A stripped action camera on a small drone needs the front half of a light case, 200 a year, to keep out knocks and fingers. Positions are in mm from the camera's tilt axis, x aft, y right and z up. The 1 mm thick board has its front face at x = -3 and spans y ±28.7 and z 6.3 to 46.7, less its lower right corner beyond y = 15.7 and below z = 18.8; its lens barrel, 12.6 mm across, reaches x = -12.1 at (y -18, z 36), where a window ring with a 16 mm spigot and a 19 mm shoulder must seat at x = -9. The rear half meets this one at x = -4, and its 1.7 mm thread-forming screws pass the board at (-26.8, 8.2), (-26.8, 44.8), (26.8, 20.7) and (26.8, 44.8), ending at x = -6.5 in a tapered point 1.4 mm long. A plug, 4.6 mm high and 2.7 mm thick, enters from the left at z = 16, x = -4.45.

The case is dead weight high on the craft, so it follows the board closely: a tray 60 x 43 mm and 5 mm deep, with 1 mm walls and the same cut corner. It is printed in PETG, face down, which puts the visible front on the bed and needs no support.

Four screw bosses run out into the corners, where they join the walls. Each continues 1 mm past the seam as a 4 mm pilot. The pilots do two jobs: the board rests on their ends, and they centre the rear half with 0.2 mm of play to its walls.

Their 1.4 mm holes take in 3.5 mm of each screw, 2.1 mm of full thread and the 1.4 mm point, and stop 1.3 mm short of the outside, so the front stays closed.

The lens opening is 16.2 mm for the ring's spigot. The side opening for the plug is cut across the seam, so each half has its share.

The part in CadQuery (millimetres):

```python
"""Camera front."""

import math

import cadquery as cq

SIDES = (-1, 1)
SH_DEPTH, SH_H = 4.25, 2.9
CAMERA_WAYS = 3
CASE_W, CASE_BOTTOM, CASE_TOP, CASE_R, CASE_WALL = 60, 5, 48, 2, 1
CASE_STEP = (17, 17.5)  # the corner cut away at the lower right
CASE_FRONT = -9
CASE_SEAM = -4
LENS_AT = (-18, 36)
LENS_SPIGOT_D = 16
CORE_X = -3
CORE_SOCKET_Z = 16
CASE_SCREW_INSET = 3.2
CASE_BOSS_D = 4.6
CASE_OUTLINE = ((-CASE_W / 2, CASE_BOTTOM), (CASE_STEP[0], CASE_BOTTOM), CASE_STEP, (CASE_W / 2, CASE_STEP[1]), (CASE_W / 2, CASE_TOP), (-CASE_W / 2, CASE_TOP))
CASE_SCREWS = [(s * (CASE_W / 2 - CASE_SCREW_INSET), z) for s, low in zip(SIDES, (CASE_BOTTOM, CASE_STEP[1])) for z in (low + CASE_SCREW_INSET, CASE_TOP - CASE_SCREW_INSET)]


def sh(ways):
    return ways + 2, SH_DEPTH, SH_H


def plug_opening():
    return cq.Workplane("XY").box(SH_H + 0.6, 2 * CASE_WALL + 1, sh(CAMERA_WAYS)[0] + 0.6).translate((CORE_X - SH_H / 2, -CASE_W / 2, CORE_SOCKET_Z))


def corner_bosses(x, diameter):
    """Four screw bosses, each run out into its corner of the case."""
    bosses = cq.Workplane("YZ", origin=(x, 0, 0))
    r = diameter / 2
    for y, z in CASE_SCREWS:
        dy = r if y > 0 else -r
        dz = r if z > LENS_AT[1] else -r
        bosses = (
            bosses.moveTo(y + dy, z)
            .lineTo(y + dy, z + dz)
            .lineTo(y, z + dz)
            .threePointArc((y - dy * math.sqrt(0.5), z - dz * math.sqrt(0.5)), (y + dy, z))
            .close()
        )
    return bosses


shell = (
    cq.Workplane("YZ", origin=(CASE_FRONT, 0, 0))
    .polyline(CASE_OUTLINE)
    .close()
    .extrude(CASE_SEAM - CASE_FRONT)
    .edges("|X")
    .fillet(CASE_R)
    .faces(">X")
    .shell(-CASE_WALL)
    .faces("<X")
    .edges()
    .chamfer(0.5)
)
shell = shell.union(corner_bosses(CASE_SEAM, CASE_BOSS_D).extrude(CASE_FRONT + CASE_WALL - CASE_SEAM))

# the bosses go on past the seam, as pilots for the back
pilots = (
    cq.Workplane("YZ", origin=(CASE_SEAM, 0, 0))
    .pushPoints(CASE_SCREWS)
    .circle(CASE_SCREW_INSET - CASE_WALL - 0.2)
    .extrude(CORE_X - CASE_SEAM)
    .faces(">X")
    .edges()
    .chamfer(0.3)
)
shell = shell.union(pilots)

screw_holes = (
    cq.Workplane("YZ", origin=(CORE_X, 0, 0))
    .pushPoints(CASE_SCREWS)
    .circle(0.7)
    .extrude(-(CORE_X - CASE_FRONT - CASE_WALL - 0.3))
)
lens_hole = (
    cq.Workplane("YZ", origin=(CASE_FRONT, 0, 0))
    .center(*LENS_AT)
    .circle(LENS_SPIGOT_D / 2 + 0.1)
    .extrude(CASE_WALL)
)

result = shell.cut(screw_holes).cut(lens_hole).cut(plug_opening())
```
